- Two of these wheels mesh with each other, 70 mm apart, and keep a flapping robot's wings in step. Their cranks must stay mirror images while they counter-rotate; one piece for both sides is wanted.
- Datum: crank axis, and the front face of the bearing's inner ring.
- The inner ring is 14.9 mm across; nothing may rub on the flanged outer ring around it.
- Shaft seat: 10.04 diameter, 11.5 long from the datum, with a 3 mm cross pin 3.5 ahead of it and square to the throw.
- Crank pin: 7.04 diameter, 10.5 long, throw 11.5. Its collar seats 11.5 ahead of the datum.
- The rod pulls the pin with up to 617 N, centred 15.5 ahead, reversing at 5.5 Hz. The mesh passes 3.5 N m.
- One wheel carries a 4 x 3 magnet, 23 from the axis, opposite the pin.
- Greased, open to dust. Ten a year.

The mesh load is small: 3.5 N m at 35 mm is 100 N. Aluminium 7075 therefore serves, greased against wear. The blank is turned, web and windows are milled, and the teeth are hobbed.

There are 28 teeth of module 2.5, 5 mm wide. The crank pin stands a quarter pitch, 3.2 degrees, off a tooth. Two like wheels then mesh with their cranks mirrored.

The rod's force needs more length than the 5 mm rim gives. A web behind the wheel wraps shaft and pin, so the pin has an 11 mm deep hole. Between the 10 mm and 7 mm bores 3 mm of metal remains. Only a 14.5 mm land, 0.5 mm high, touches the bearing's inner ring.

Windows lighten the disc between 4.5 mm spokes and leave a rim of 4.4 mm under the tooth roots. A broad bar along the throw stays solid for the pin and, opposite, for the 4.1 mm magnet hole.

CAD program (CadQuery, mm):

```python
"""Crank wheel. z points ahead from the rear face of the toothed disc; the bearing's inner ring, the brief's datum, lies at z = -6.5."""

from math import acos, cos, degrees, pi, radians, sin, tan
import cadquery as cq

GLUE_PLAY = 0.1
CHAMFER = 0.3
CRANK_BEARING = (12, 24, 6, 26.5, 1.5)
WHEEL = (2.5, 28, 0, 0.1)
PRESSURE_ANGLE = 20
SPRING_PIN = (3, 1.8, 16)  # ISO 8752: outside, bore, length
MAIN_Y = -52
THICK = 3
MAIN_FRONT = MAIN_Y - THICK
THROW = 11.5
WHEEL_Y, WHEEL_T, WHEEL_BORE, HUB_D, LAND_D, LAND_T = -63, 5, 10, 16, 14.5, 0.5
WHEEL_HUB, WHEEL_PIN_AT = MAIN_FRONT - CRANK_BEARING[4] - WHEEL_Y, 3
RIM_R, SPOKES, SPOKE_W, SPOKE_FILLET = 27.5, 6, 4.5, 2.2
MAGNET, MAGNET_R = (4, 3), 23
PIN_D = 7
BOSS_R = 6


def polar(origin, length, angle):
    return origin[0] + length * cos(radians(angle)), origin[1] + length * sin(radians(angle))


def tip_d(gear):
    return gear[0] * (gear[1] + 2 + 2 * gear[2])


PIN_PHASE = -90 / WHEEL[1]  # a quarter pitch, so that two like wheels mesh with their cranks mirrored
PIN_AT = polar((0, 0), THROW, PIN_PHASE)
MAGNET_AT = polar((0, 0), -MAGNET_R, PIN_PHASE)


def teeth(gear):
    """An involute spur gear with a tooth on +x."""
    module, count, shift, backlash = gear
    alpha, pitch = radians(PRESSURE_ANGLE), module * count / 2
    base, root, tip = pitch * cos(alpha), pitch - module * (1.25 - shift), tip_d(gear) / 2
    low = max(base, root + module / 4)

    def half(r):
        slope = acos(base / r)
        return degrees((pi / 2 + 2 * shift * tan(alpha) - backlash / module) / count + tan(alpha) - alpha - tan(slope) + slope)

    flank = [(r, half(r)) for r in (low, (low + tip) / 2, tip)]
    tooth = [*[(r, -a) for r, a in flank], (tip, 0), *flank[::-1], (root, 180 / count)]
    points = [polar((0, 0), r, a + 360 * k / count) for k in range(count) for r, a in tooth]
    points.append(points[0])
    outline = cq.Workplane("XY").moveTo(*points[0])
    for k in range(1, len(points) - 1, 2):
        outline = outline.threePointArc(points[k], points[k + 1])
    return outline.close()


def crank_web():
    """The web behind the disc: a belt round the hub and the boss of the crank pin."""
    angle = degrees(acos((HUB_D / 2 - BOSS_R) / THROW))
    return (
        cq.Workplane("XY")
        .moveTo(*polar((0, 0), HUB_D / 2, angle))
        .threePointArc((-HUB_D / 2, 0), polar((0, 0), HUB_D / 2, -angle))
        .lineTo(*polar((THROW, 0), BOSS_R, -angle))
        .threePointArc((THROW + BOSS_R, 0), polar((THROW, 0), BOSS_R, angle))
        .close()
        .extrude(-(WHEEL_HUB - LAND_T))
        .rotate((0, 0, 0), (0, 0, 1), PIN_PHASE)
    )


def wheel_windows():
    """The windows between the spokes, with the cutter's radius in their corners."""
    windows = (
        cq.Workplane("XY")
        .circle(RIM_R)
        .circle(HUB_D / 2 + 2)
        .extrude(WHEEL_T)
        .cut(cq.Workplane("XY").box(2 * RIM_R + 2, 2 * BOSS_R + 1, 3 * WHEEL_T))
    )
    for k in range(1, SPOKES // 2):
        spoke = cq.Workplane("XY").box(2 * RIM_R + 2, SPOKE_W, 3 * WHEEL_T)
        windows = windows.cut(spoke.rotate((0, 0, 0), (0, 0, 1), 360 * k / SPOKES))
    return (
        windows.faces(">Z")
        .wires()
        .toPending()
        .offset2D(-SPOKE_FILLET)
        .offset2D(SPOKE_FILLET)
        .extrude(-WHEEL_T, combine=False)
        .rotate((0, 0, 0), (0, 0, 1), PIN_PHASE)
    )


wheel = (
    teeth(WHEEL)
    .extrude(WHEEL_T)
    .union(crank_web())
    .union(cq.Workplane("XY").circle(LAND_D / 2).extrude(-WHEEL_HUB))
    .cut(wheel_windows())
)
wheel = (
    wheel.faces(">Z")
    .workplane(origin=(0, 0, 0))
    .pushPoints([PIN_AT])
    .cskHole(PIN_D, PIN_D + 2 * CHAMFER, 90)
)
wheel = (
    wheel.faces(">Z")
    .workplane(origin=(0, 0, 0))
    .pushPoints([MAGNET_AT])
    .hole(MAGNET[0] + GLUE_PLAY)
)
wheel = (
    wheel.faces("<Z")
    .workplane(origin=(0, 0, 0))
    .cskHole(WHEEL_BORE, WHEEL_BORE + 2 * CHAMFER, 90)
)
spring_pin_hole = (
    cq.Workplane("XZ", origin=(0, 0, -WHEEL_PIN_AT))
    .circle(SPRING_PIN[0] / 2)
    .extrude(HUB_D, both=True)
    .rotate((0, 0, 0), (0, 0, 1), PIN_PHASE)
)

result = wheel.cut(spring_pin_hole)
```
